Design the front support of an 8 mm guide rod in a 3D printer. The rod is locked at its rear end. A gantry couples it to a second rod that does the guiding, so this end must be free to move 1 mm to each side but be held in height. It carries up to 10 N downward.

Datum: the centre of the rod's front end. The case wall is 20.5 outboard. It has two M3 studs, 8 long, at rod height, 13 and 25 behind the datum, each with a collar 4.5 in diameter and 0.8 high at its foot. The holder must be adjustable by a few tenths when it is fitted.

Keep clear of a motor that passes 8.5 inboard of the rod's axis, and of a belt that runs 15 above the axis, 4 to 10 outboard. Room temperature, 400 a year.

The support holds height and leaves the side free, so the rod lies in a level slot, 10 wide and 8.05 high. That gives 1 mm each way and 0.05 of play in height. Printing alone does not hold 0.05, so the slot is milled after the ABS piece is printed standing on its foot.

The slot is 6 deep in a post 10 thick, which leaves a floor of 4 in front of the rod. The post ends 7 inboard of the axis, 1.5 short of the passing motor, and its top is 10 above the axis, 5 below the belt. With 10 N at 20.5 from the wall, a section 10 x 20 sees 0.3 MPa.

The foot is 4 thick. Its two 8 mm holes take brass sleeves, so the nuts do not squeeze the ABS. With a bore of 5.4 over the 4.5 collars, the holder can shift 0.45 all round before it is tightened.

The part in FreeCAD (millimetres):

```python
"""Left rod holder. The origin is on the rod's axis, 1 behind its front end; +x is front, -y outboard, +z up."""

import math
import FreeCAD as App
import Part
from FreeCAD import Vector

FRONT = Vector(1, 0, 0)
T = 1.5
LEAD_IN = 0.4
STUD_HOLE = 5.4
FOOT_LIMITER = (8, STUD_HOLE)
SIDE_Y = 185
WALL_Y = SIDE_Y - T
FOOT_T = 4  # printed feet under the stud nuts
Y_ROD_Y = 163
Y_ROD_X = -193
Y_ROD_L = 330
HOLDER_X, HOLDER_W, HOLDER_H, HOLDER_STUDS = 136, 10, 20, (-12, -24)
HOLDER_IN = {-1: 7, 1: 19}  # the left one clears the feed motor at the home corner, the right one carries the switch
HOLDER_SLOT = (10, 8.05)  # the left rod follows the gantry by +-1, whatever the welded shell's width
HOLDER_SOCKET = Y_ROD_X + Y_ROD_L - HOLDER_X + HOLDER_W / 2


def slot(x, width, height):
    """A slot's face across the rod's axis, its length along y."""
    r = height / 2
    c = width / 2 - r
    return Part.Face(Part.Wire([
        Part.LineSegment(Vector(x, -c, -r), Vector(x, c, -r)).toShape(),
        Part.Arc(Vector(x, c, -r), Vector(x, c + r, 0), Vector(x, c, r)).toShape(),
        Part.LineSegment(Vector(x, c, r), Vector(x, -c, r)).toShape(),
        Part.Arc(Vector(x, -c, r), Vector(x, -c - r, 0), Vector(x, -c, -r)).toShape(),
    ]))


s = -1

wall, inner, half, top = s * (WALL_Y - Y_ROD_Y), -s * HOLDER_IN[s], HOLDER_W / 2, HOLDER_H / 2

back = min(HOLDER_STUDS) - 7
foot = Part.makeBox(half - back, FOOT_T, HOLDER_H, Vector(back, wall, -top))
corners = [e for e in foot.Edges
           if abs(e.CenterOfMass.x - back) < 1e-4 and abs(abs(e.CenterOfMass.z) - top) < 1e-4]
foot = foot.makeFillet(4, corners)
for x in HOLDER_STUDS:
    foot = foot.cut(Part.makeCylinder(FOOT_LIMITER[0] / 2, FOOT_T, Vector(x, wall, 0), Vector(0, -s, 0)))

bevel = HOLDER_IN[s] / 2
post = Part.Face(Part.makePolygon([
    Vector(-half, wall, -top),
    Vector(-half, inner - bevel, -top),
    Vector(-half, inner, -top + bevel),
    Vector(-half, inner, top),
    Vector(-half, wall, top),
    Vector(-half, wall, -top),
])).extrude(FRONT * HOLDER_W)

holder = foot.fuse(post).removeSplitter()
holder = holder.cut(slot(-half, *HOLDER_SLOT).extrude(FRONT * HOLDER_SOCKET))
mouth = [e for e in holder.Edges
         if abs(e.CenterOfMass.x + half) < 1e-4
         and math.hypot(e.CenterOfMass.y, e.CenterOfMass.z) < HOLDER_SLOT[0] / 2]
holder = holder.makeChamfer(LEAD_IN, mouth)

result = holder
Part.show(result)
```
